Design the plain bearing in which a glass lifter's front axle slides sideways, so that the operator can shift a pane by a few centimetres.

- Shaft: 49.96 mm, hardened, sliding 60 mm each way at about 15 mm/s.
- Housing: 60 mm bore, open at its outer end face.
- Load: up to 22 kN across the shaft. The axle then slopes by up to 0.006 rad in the bearing.
- A steel-cased wiper, 50 x 60 x 7 mm, must be held at the outer end.
- A collar on the shaft comes within 14 mm of the housing's end face.
- Grease reaches the housing from behind the bush. Expect mud and water.
- It must be replaceable; 400 a year.

A long, close bore would carry a sloping shaft on its two edges. This bush bears on a land only 20 mm long, in the middle of its 50 mm seat, and opens conically toward both ends.

The land is turned to 50.26 mm and closes by about 0.06 when pressed in. That leaves 0.24 mm on the shaft, and 0.24 / 20 = 0.012 rad of freedom against the 0.006 asked. Spread over the whole land, the pressure is 22,000 / (20 x 50) = 22 MPa, which suits greased phosphor bronze at this slow slide. But a shaft that slopes by 0.006 rad leans 0.006 x 20 = 0.12 mm over the land, so a new bush bears mostly on one end of it. Even if half the land bears, the pressure averages 44 MPa and rises to about 2 x 44 = 88 MPa at the end, roughly twice what greased phosphor bronze is usually given for sliding. That end must wear by up to 0.12 mm before the whole land bears at full load. Whether it beds in so without scoring the shaft is still to be tried, on a greased bush under the full 22 kN and slope.

The outside is 60.08 mm, for a press fit. A 70 mm flange stops it on the housing and is 10 mm thick, so that it can hold the wiper in a 7 mm deep pocket. That leaves 4 mm to the collar. All of it is turned from bronze tube.

The part in build123d (millimetres):

```python
"""Guide bush. Bears on a short land and opens toward both ends, so that the axle may bend by 0.012 rad in it, twice what the full load does. Its flange holds a wiper."""

import math
from build123d import *

PRESS = 0.08
CLOSE_IN = 0.06  # what a bush's bore loses when it is pressed in
BUSH_FLANGE = 4.5
THRUST_FLANGE = 7
BUSH = {30: (36, 44, 19, BUSH_FLANGE), 40: (48, 58, 35, THRUST_FLANGE), 50: (60, 70, 50, BUSH_FLANGE)}  # bore: seat, flange, length, flange's thickness
AXLE_D = 50
GUIDE_LAND, GUIDE_PLAY, GUIDE_RELIEF = 20, 0.2, 0.4
WIPER, WIPER_FLOOR = (AXLE_D, BUSH[50][0], 7), 3  # bore, outside, width


def outline(*corners, bevel=False):
    """A face through corners (x, y), or (x, y, radius) where they are rounded or bevelled."""
    points, ends = [Vector(*c[:2]) for c in corners], []
    for k, corner in enumerate(corners):
        here, size = points[k], corner[2] if len(corner) > 2 else 0
        back, on = (points[k - 1] - here).normalized(), (points[(k + 1) % len(points)] - here).normalized()
        half = math.radians(back.get_angle(on) / 2)
        leg = size if bevel else size / math.tan(half)
        middle = here + (back + on).normalized() * (size / math.sin(half) - size) if size and not bevel else None
        ends.append((here + back * leg, middle, here + on * leg))
    edges = []
    for (a, middle, b), (after, _, _) in zip(ends, ends[1:] + ends[:1]):
        if (a - b).length > 1e-6:
            edges.append(Edge.make_three_point_arc(a, middle, b) if middle else Edge.make_line(a, b))
        if (b - after).length > 1e-6:
            edges.append(Edge.make_line(b, after))
    face = Face(Wire(edges))
    return face if face.normal_at().Z > 0 else -face


def half(*corners):
    """Half the section of a round piece through (diameter, z), or (diameter, z, chamfer)."""
    return Plane.XZ * outline(*[(c[0] / 2, *c[1:]) for c in corners], bevel=True)


(seat, flange, length, _), top = BUSH[AXLE_D], WIPER_FLOOR + WIPER[2]
land = AXLE_D + CLOSE_IN + GUIDE_PLAY
mouth = land + GUIDE_RELIEF
with BuildPart() as part:
    revolve(half((mouth, -length, 0.5), (seat + PRESS, -length, 0.8), (seat + PRESS, 0), (flange, 0, 0.4), (flange, top, 0.4), (WIPER[1], top, 0.5), (WIPER[1], WIPER_FLOOR), (mouth, WIPER_FLOOR),
                 (land, (GUIDE_LAND - length) / 2), (land, (-GUIDE_LAND - length) / 2)), Axis.Z)

result = part.part
```
